What it does: closes the outer end of a pulley block, so that fingers and dirt stay away from the belt. It comes off for service.

- Block end: 45 mm wide, 54 mm high, with a 23 x 30 mm opening centred 3.5 mm above the middle.
- Fixing: four M3 threads on 39 x 48 mm, centred; button-head screws.
- Carries a glued badge, 27 x 8 x 1 mm with round ends, in the middle of its face. The badge should stand proud of the screw heads.
- Load: a push from a hand.
- Room: up to 6 mm beyond the block's end, badge included.
- 1,200 a year, indoors.

At 1,200 a year a small two-part mould pays its way, and a hand's push is all the load, so ABS will do. All the relief lies in the direction of draw, and the mould needs no slides.

The outline follows the block at 45 x 54 mm. The panel is 2 mm thick inside a rim, 2 mm wide and 3 mm high, that stiffens the edge. At the corners the rim gives way to the four screw seats, which lie at the panel's level.

The badge sits on a boss of 30 x 11 mm that rises to 4 mm. With the badge the cover reaches 5 mm, above the screw heads at about 3.7 mm. A solid boss would be 4 mm thick and would sink as it cools, so it is cored 2 mm deep from behind, which keeps 2 mm of wall over the core. Its sides have 5° of draft, and its root is rounded to 0.5 mm.

The part in CadQuery (millimetres):

```python
"""End cover."""

import cadquery as cq

CLEAR = {2.5: 2.9, 3: 3.4, 4: 4.5, 5: 5.5}
WIDTH = 45
BLOCK_H = 54
COVER_HOLES = (39, 48)
COVER_T, COVER_R, COVER_RIM, COVER_PANEL, COVER_PAD_R, COVER_SEAT_R = 3, 2, 2, 1, 5, 3.2
BOSS_L, BOSS_W, BOSS_TOP = 30, 11, 4
MOULD_R = 0.5


def corners(w, h, x=0, y=0):
    """The four points of a w x h pattern."""
    return [(x + i * w / 2, y + j * h / 2) for i, j in ((-1, -1), (1, -1), (1, 1), (-1, 1))]


wall = COVER_T - COVER_PANEL
floor = cq.Workplane("XY", origin=(0, 0, wall))

pads = floor.pushPoints(corners(*COVER_HOLES)).circle(COVER_PAD_R).extrude(COVER_PANEL)
panel = (
    floor.rect(WIDTH - 2 * COVER_RIM, BLOCK_H - 2 * COVER_RIM)
    .extrude(COVER_PANEL)
    .cut(pads)
)
seats = (
    floor.pushPoints(corners(*[size + 2 * COVER_SEAT_R for size in COVER_HOLES]))
    .rect(4 * COVER_SEAT_R, 4 * COVER_SEAT_R)
    .extrude(COVER_PANEL)
    .edges("|Z")
    .fillet(COVER_SEAT_R)
)
boss = floor.slot2D(BOSS_L, BOSS_W).extrude(BOSS_TOP - wall, taper=5)
# the boss is cored from behind
core = (
    cq.Workplane("XY")
    .slot2D(BOSS_L - 2 * wall, BOSS_W - 2 * wall)
    .extrude(BOSS_TOP - wall, taper=2)
)

cover = (
    cq.Workplane("XY")
    .rect(WIDTH, BLOCK_H)
    .extrude(COVER_T)
    .edges("|Z")
    .fillet(COVER_R)
    .cut(panel)
    .cut(seats)
    .union(boss)
    .cut(core)
)
cover = cover.edges(
    cq.selectors.BoxSelector(
        (-BOSS_L / 2 - 1, -BOSS_W, wall - 0.01), (BOSS_L / 2 + 1, BOSS_W, wall + 0.01)
    )
).fillet(MOULD_R)

holes = cq.Workplane("XY").pushPoints(corners(*COVER_HOLES)).circle(CLEAR[3] / 2).extrude(COVER_T)
result = cover.cut(holes)
```
